The upper link of a hanging SCARA robot joins two vertical hinges 250 mm apart and houses the elbow's belt and the cables. With the shoulder axis as origin and the underside at z = 0, a spacer meets the arm's top at z = 58: Ø64 spigot 4 mm long, eight M6 threads on Ø76, a 6 mm dowel at 38 mm. At x = -250 the elbow reducer hangs from z = 0, with an Ø70 pilot 9 mm long and twelve M4 screws on Ø102 put in from above. The elbow motor stands on the top at x = -162, and its belt runs at z = 36 to 46. The motor's plate slides to tension the belt: four M4 screws hold it, 36 mm apart along the arm and 84 mm across, and a cam on a fifth M4 pushes it. A cover over motor and elbow takes five M3 screws. Twelve leads pass from shoulder to elbow and must not touch the belt. Over the elbow pulley stands a sheet partition with folded sides, on three M4 posts on Ø83. A shaft sweeps 8 mm under the arm, so nothing but the reducer may project there. The tool end, 500 mm out, is pushed up with 150 N; an emergency stop brings 200 N m. 300 a year.

Stiffness with room inside calls for a closed box. At 300 a year that is an A356 sand casting round one core, with seats and faces machined afterwards.

The box is 131 mm wide and 58 mm high with round ends. Its floor is 6 mm, its top 7 mm, and its walls about 5 mm with 1° draft. A 66 mm window lets the belt and the motor's pulley in from above; the elbow's pulley comes up with the reducer, through the Ø70 seat. One of the weakest sections is across the elbow axis, where top and deck are both bored open. There 150 N × 250 mm on about 390,000 mm⁴ gives 4 MPa, so strength is no issue.

Each joint gets more metal: 12 mm under the shoulder spacer, 10 mm over the elbow reducer. The elbow end is open to Ø111, just enough for the M4 heads on Ø102. An Ø96 opening below the shoulder gives access to the M6 screws, and its lid is sunk flush.

Two cast walls, 34 to 39 mm from the centre line, part the belt from the leads between 47 and 110 mm from the elbow axis. Nearer the elbow the arm has no such walls, and the partition's folded sides must do it.

The model, in CadQuery:

```python
"""First arm."""

import math
import cadquery as cq

PITCH = {3: 0.5, 4: 0.7, 5: 0.8, 6: 1.0}
CLEAR = {3: 3.4, 4: 4.5, 5: 5.5, 6: 6.6, 10: 11}
LEAD_IN = 0.5
MEDIUM = 3.04


def circle_of(count, diameter, first=0, x=0):
    """Evenly spaced places on a bolt circle."""
    angles = [math.radians(first + 360 * k / count) for k in range(count)]
    return [(x + diameter / 2 * math.cos(a), diameter / 2 * math.sin(a)) for a in angles]


def both_sides(xs, y):
    return [(x, side * y) for x in xs for side in (-1, 1)]


def post(d, z0, z1, spots=((0, 0),)):
    """Round posts or bores from z0 to z1."""
    return cq.Workplane("XY", origin=(0, 0, z0)).pushPoints(list(spots)).circle(d / 2).extrude(z1 - z0)


def seat(d, mouth, floor, x=0):
    """A bored seat with a lead-in at its mouth."""
    lead_end = mouth + math.copysign(LEAD_IN, floor - mouth)
    return (
        cq.Workplane("XZ", origin=(x, 0, 0))
        .polyline([(0, mouth), (d / 2 + LEAD_IN, mouth), (d / 2, lead_end), (d / 2, floor), (0, floor)])
        .close()
        .revolve(360, (0, 0), (0, 1))
    )


def stadium(x0, x1, width, z=0):
    """Round ends about x0 and x1."""
    return cq.Workplane("XY", origin=((x0 + x1) / 2, 0, z)).slot2D(x1 - x0 + width, width)


def belt_centres(driver, driven, length, pitch):
    """Centre distance of a belt stage, from the teeth of its pulleys and the belt's length."""
    free = length - pitch * (driver + driven) / 2
    step = pitch / math.pi * (driver - driven) / 2
    return round((free + math.sqrt(free ** 2 - 8 * step ** 2)) / 4, 1)


LINK = 250
ELBOW_PLATE = (62, 99, 4)
CAM = 20

# Elbow joint
ELBOW_RING_CIRCLE = 102
ELBOW_PILOT = 70
ELBOW_DECK = 10  # thickness of what the joint hangs from
ELBOW_POST_CIRCLE = 83
ELBOW_RING_SPOTS = circle_of(12, ELBOW_RING_CIRCLE, 15, -LINK)
ELBOW_POST_SPOTS = [circle_of(1, ELBOW_POST_CIRCLE, angle, -LINK)[0] for angle in (-100, 100, 180)]

SPIGOT = 4
ZERO_PIN = 4
SHOULDER_ZERO = [(-74.5, 0)]
ELBOW_ZERO = (62 - LINK, 0)
ARM_WIDTH, ARM_HEIGHT, CAST_DRAFT, CAST_FILLET = 131, 58, 1, 3
ARM_ROOM, ARM_FLOOR, ARM_DECK = 120, 6, 7
ARM_BOSS, ARM_BOSS_Z, ARM_OPENING, ARM_ACCESS, ARM_LID, ARM_LID_RING = 102, 46, 111, 96, 116, 12
ARM_RIB, ARM_RIB_Y, MOTOR_WINDOW = (5, 8), 20, 66
GALLERY_X, GALLERY_WALL = (47, 110), (34, 39)  # from the elbow axis: walls between the J2 belt and the leads
SPACER_PILOT = 64
SPACER_BORE = 56
ELBOW_MOTOR_X = belt_centres(20, 37, 320, 5) - LINK
HUMP_SCREW_Y = 60
HUMP_SPOTS = [(x - LINK, y) for x, y in [(-HUMP_SCREW_Y, 0), *both_sides((0, 108), HUMP_SCREW_Y)]]
ARM_SCREW_SPOTS = circle_of(8, 76, 22.5)
ARM_DOWEL = [(38, 0)]
ARM_EARTH = [circle_of(1, 76, angle)[0] for angle in (135, -135)]
LID_SPOTS = circle_of(6, 106)
ELBOW_PLATE_SLOTS = both_sides((ELBOW_MOTOR_X - 18, ELBOW_MOTOR_X + 18), 42)
ELBOW_CAM = (ELBOW_MOTOR_X - (ELBOW_PLATE[0] + CAM) / 2, -42)  # pivot of the cam that bears on the plate's fore edge
TIE_MOUNT_SCREW = -8
ARM_TIE_X = -35


def arm_outside():
    return stadium(-LINK, 0, ARM_WIDTH).extrude(ARM_HEIGHT, taper=CAST_DRAFT)


def arm_room():
    """The cored hollow, round the pads, bosses and ribs."""
    ribs = (
        cq.Workplane("XY", origin=(-LINK / 2, 0, ARM_FLOOR))
        .pushPoints([(0, -ARM_RIB_Y), (0, ARM_RIB_Y)])
        .rect(LINK - ARM_ROOM + 2, ARM_RIB[0])
        .extrude(ARM_RIB[1])
    )
    gallery = (
        cq.Workplane("XY")
        .pushPoints(both_sides([sum(GALLERY_X) / 2 - LINK], sum(GALLERY_WALL) / 2))
        .rect(GALLERY_X[1] - GALLERY_X[0], GALLERY_WALL[1] - GALLERY_WALL[0])
        .extrude(ARM_HEIGHT)
        .edges("|Z")
        .fillet(2)
    )
    return (
        stadium(-LINK, 0, ARM_ROOM, ARM_FLOOR)
        .extrude(ARM_HEIGHT - ARM_DECK - ARM_FLOOR)
        .faces("|Z")
        .edges()
        .fillet(CAST_FILLET)
        .cut(post(ARM_WIDTH, 0, ELBOW_DECK, [(-LINK, 0)]))
        .cut(post(ARM_WIDTH, 0, ARM_LID_RING))
        .cut(post(ARM_BOSS, ARM_HEIGHT, ARM_BOSS_Z))
        .cut(post(10, ARM_HEIGHT, ARM_HEIGHT - 14, HUMP_SPOTS))
        .cut(ribs)
        .cut(gallery)
    )


part = (
    arm_outside()
    .cut(arm_room())
    .cut(post(ARM_OPENING, ELBOW_DECK, ARM_HEIGHT, [(-LINK, 0)]))
    .cut(stadium(-LINK, ELBOW_MOTOR_X, MOTOR_WINDOW, ARM_HEIGHT - ARM_DECK).extrude(ARM_DECK))
    .cut(seat(ELBOW_PILOT, 0, ELBOW_DECK, -LINK))
    .cut(seat(SPACER_PILOT, ARM_HEIGHT, ARM_HEIGHT - SPIGOT - 0.5))
    .cut(post(SPACER_BORE, ARM_BOSS_Z, ARM_HEIGHT))
    .cut(post(ARM_ACCESS, 0, ARM_LID_RING))
    .cut(post(ARM_LID + 0.6, 0, MEDIUM))
)

# Tapped holes are drawn at their major diameter
part = (
    part
    # Spacer screws
    .cut(post(CLEAR[6], ARM_BOSS_Z, ARM_HEIGHT, ARM_SCREW_SPOTS))
    # Elbow ring screws
    .cut(post(4.3, 0, ELBOW_DECK, ELBOW_RING_SPOTS))
    # Zero gauge 4 H7
    .cut(post(ZERO_PIN, 0, 5, [ELBOW_ZERO]))
    # Dowel 6 H7
    .cut(post(6, ARM_HEIGHT, ARM_HEIGHT - 8.5, ARM_DOWEL))
    # Zero pin 4 H7
    .cut(post(ZERO_PIN, ARM_HEIGHT, ARM_HEIGHT - 4, SHOULDER_ZERO))
    # Earth M4
    .cut(post(4, ARM_HEIGHT, ARM_BOSS_Z, ARM_EARTH))
    # Hump screws M3, blind, with their pilots
    .cut(post(3, ARM_HEIGHT, ARM_HEIGHT - 7, HUMP_SPOTS))
    .cut(post(3 - PITCH[3], ARM_HEIGHT, ARM_HEIGHT - 7 - 3 * PITCH[3], HUMP_SPOTS))
    # Motor plate and cam M4
    .cut(post(4, ARM_HEIGHT, ARM_HEIGHT - ARM_DECK, [*ELBOW_PLATE_SLOTS, ELBOW_CAM]))
    # Tie mount M3
    .cut(post(3, ARM_HEIGHT, ARM_BOSS_Z, [(ARM_TIE_X + TIE_MOUNT_SCREW, 0)]))
    # Lid screws M3
    .cut(post(3, MEDIUM, ARM_LID_RING, LID_SPOTS))
    # Partition posts M4
    .cut(post(4, 0, ELBOW_DECK, ELBOW_POST_SPOTS))
)

result = part
```
